A gear case on a robot's left wheel arm needs its lid. The lid keeps hair out and holds the outer ends of the gear pins. Points are (y rear, z up from the floor); w runs outward; mm.

- Case rim at w 9.7. Its outline is a band drawn tight round circles: radius 16.5 at (0, 32.5), 15 at (−15.9, 41.7), 12.6 at (−31.8, 37.4), 10.2 at (−41, 47.4) and 12.6 at (−48.1, 39.6).
- Screw lugs, 6 across, for 2.2 screws with heads 1.8 high: (17.5, 36), (−18, 18.6), (−60.5, 45).
- Pins, 2 across with 0.2 chamfers, on the three middle axes, ending at w 10.85. The worst one pushes sideways with about 30 N.
- Gear hubs end at w 9.6. Gate scars stand on two of them: at radius 7 on the first axis, 3.2 on the third.
- A fixed wall lies at w 14.2, and closes in to 13.9 where the screws pass it; the arm swings beside it.

We build 100,000 a year.

With the outline given, the choices left are thickness and how the pins sit. The plate is 2 mm thick, which leaves 2.2 mm to the fixed wall where the screws pass it. Their heads take 1.8 mm of that and pass the wall with 0.4 mm, so the plate should get no thicker.

The pin holes are blind, 1.35 mm deep and 2.05 across, so no dirt gets in along a pin. Between the hole's lead-in chamfer and the pin's own, about 0.67 mm bears: 30 / (2 × 0.67) = 22 MPa. That is why the lid is of glass-filled nylon. The chamfers help three pins find their holes at once.

Its inner face stands 0.1 mm off the hubs. A gate scar would use that up and rub, so two ring grooves, 0.6 mm deep, let the scars go round freely.

It is injection moulded as a flat plate, gated on its edge, where a scar does no harm. Three 2.4 mm holes pass the screws.

The model, in build123d:

```python
"""Left arm cover. Here x runs to the rear, y up from the floor, and z is the brief's w."""

import math
from functools import cache
from build123d import *

DRAFT = 0.6  # degrees
GATE_GROOVE = (2, 0.6)  # in which the scar of a gate passes a face that it would rub on: wide, deep
BOSS = 6
SMALL_CLEAR = 2.4
LEAD_IN = 0.3
MESHES = [(0.5, 12, 30), (0.6, 12, 33), (0.7, 12, 35), (0.8, 12, 34)]  # module, pinion, wheel, from the motor on
SHIFT = 0.3
CASE_RIM = 9.7
CASE_TOP = 11.7
CASE_WALL = 1.8
PIN_D, PIN_L, PIN_Z = 2, 10, 0.85
MOTOR_CIRCLE = 12.6
GEAR_GATE, OUTPUT_GATE = 3.2, 7  # from the axis, on a shoulder outside the hub's thrust face
TYRE_D = 65
AXLE = (0, TYRE_D / 2)
WHEEL_TRAIN = (150, 195, 132.6, 227.5)  # the way from each shaft to the next, from the axle on
ARM_LUGS = [(17.5, 36), (-18, 18.6), (-60.5, 45)]


def polar(r, degrees, about=(0, 0)):
    return about[0] + r * math.cos(math.radians(degrees)), about[1] + r * math.sin(math.radians(degrees))


def heading(a, b):
    return math.degrees(math.atan2(b[1] - a[1], b[0] - a[0]))


def disc(at, d):
    return Face(Wire.make_circle(d / 2, Plane((*at, 0))))


def hull(*circles):
    """The outline of a band drawn tight round circles (centre, radius)."""
    start = now = min(circles, key=lambda c: c[0][1] - c[1])
    normal, runs = -90, []
    while not runs or now != start or len(runs) < 2:
        ways = [((heading(now[0], c[0]) - math.degrees(math.acos((now[1] - c[1]) / gap)) - normal + 1e-6) % 360, c)
                for c in circles if (gap := math.dist(now[0], c[0])) > abs(now[1] - c[1])]
        turn, ahead = min(ways)
        normal += turn - 1e-6
        runs.append((now, ahead, normal))
        now = ahead
    edges = []
    for (a, b, normal), (_, _, onward) in zip(runs, runs[1:] + runs[:1]):
        edges.append(Edge.make_line(polar(a[1], normal, a[0]), polar(b[1], normal, b[0])))
        edges.append(Edge.make_three_point_arc(*[polar(b[1], normal + (onward - normal) % 360 * k, b[0]) for k in (0, 0.5, 1)]))
    return Face(Wire(edges))


def prism(face, z0, z1, draft=DRAFT, on=Plane.XY):
    """The outline at z0, drawn to z1; it narrows on the way by the draft."""
    solid = Solid.extrude(face.moved(Pos(0, 0, z0)), (0, 0, z1 - z0))
    if draft:
        walls = [f for f in solid.faces() if abs(f.normal_at().Z) < 0.5]
        solid = solid.draft(walls, Plane((0, 0, z0), z_dir=(0, 0, z1 - z0)), draft)
    return solid.moved(on.location)


def turned(points, at=(0, 0), rounds=None):
    """A profile (r, z) turned about an upright axis; rounds gives corners a radius by their number."""
    face = Face(Wire.make_polygon([(r, 0, z) for r, z in points]))
    for k, radius in (rounds or {}).items():
        face = face.fillet_2d(radius, [face.vertices().sort_by_distance((points[k][0], 0, points[k][1]))[0]])
    return Solid.revolve(face, 360, Axis.Z).moved(Location((*at, 0), (0, 0, 90)))


def pad(faces, z0, z1, draft=DRAFT, on=Plane.XY, mode=Mode.ADD):
    add([prism(f, z0, z1, draft, on) for f in (faces if isinstance(faces, list) else [faces])], mode=mode)


def pocket(faces, z0, z1, draft=DRAFT, on=Plane.XY):
    pad(faces, z0, z1, draft, on, Mode.SUBTRACT)


def gate_grooves(places, gate, z, way):
    """Rings in a case's wall, in which the gate scars of its gears go round."""
    wide, deep = GATE_GROOVE
    add([turned([(gate - wide / 2, z), (gate + wide / 2, z), (gate + wide / 2 - 0.3, z + way * deep), (gate - wide / 2 + 0.3, z + way * deep)], at) for at in places], mode=Mode.SUBTRACT)


def holes(places, d, z0, z1, on=Plane.XY):
    pocket([disc(p, d) for p in places], z0, z1, 0, on)


def lead_ins(mouths, z, way):
    """Chamfers for openings at z that lead along way; the outlines are LEAD_IN wider all round."""
    pocket(mouths, z, z + way * (LEAD_IN + 0.1), 45)


def centre_distance(mesh):
    return mesh[0] * (mesh[1] + mesh[2]) / 2


def shafts(start, ways, meshes):
    """The axes of a train, from its output to its motor."""
    places = [start]
    for way, mesh in zip(ways, reversed(meshes)):
        places.append(polar(centre_distance(mesh), way, places[-1]))
    return places


WHEEL_SHAFTS = shafts(AXLE, WHEEL_TRAIN, MESHES)


def shift_of(teeth):
    return SHIFT if teeth < 17 else -SHIFT


def tip_r(module, teeth):
    return module * (teeth / 2 + 1 + shift_of(teeth))


def case_circles(places, meshes):
    """What the wall of a gear case goes round: each wheel with its running room, and the motor's screws."""
    return [(p, tip_r(m, z) + 0.5 + CASE_WALL) for p, (m, _, z) in zip(places, reversed(meshes))] + [(places[-1], MOTOR_CIRCLE)]


def cover_plate(places, meshes, lugs):
    pad([hull(*case_circles(places, meshes))] + [disc(p, BOSS) for p in lugs], CASE_RIM, CASE_TOP, 0)
    holes(places[1:-1], PIN_D + 0.05, CASE_RIM, PIN_Z + PIN_L + 0.2)
    lead_ins([disc(p, PIN_D + 2 * LEAD_IN) for p in places[1:-1]], CASE_RIM, 1)
    gate_grooves(places[2:3], GEAR_GATE, CASE_RIM, 1)
    holes(lugs, SMALL_CLEAR, CASE_RIM, CASE_TOP)


@cache
def make_left_arm_cover():
    with BuildPart() as cover:
        cover_plate(WHEEL_SHAFTS, MESHES, ARM_LUGS)
        gate_grooves([AXLE], OUTPUT_GATE, CASE_RIM, 1)
    return cover.part


result = make_left_arm_cover()
```
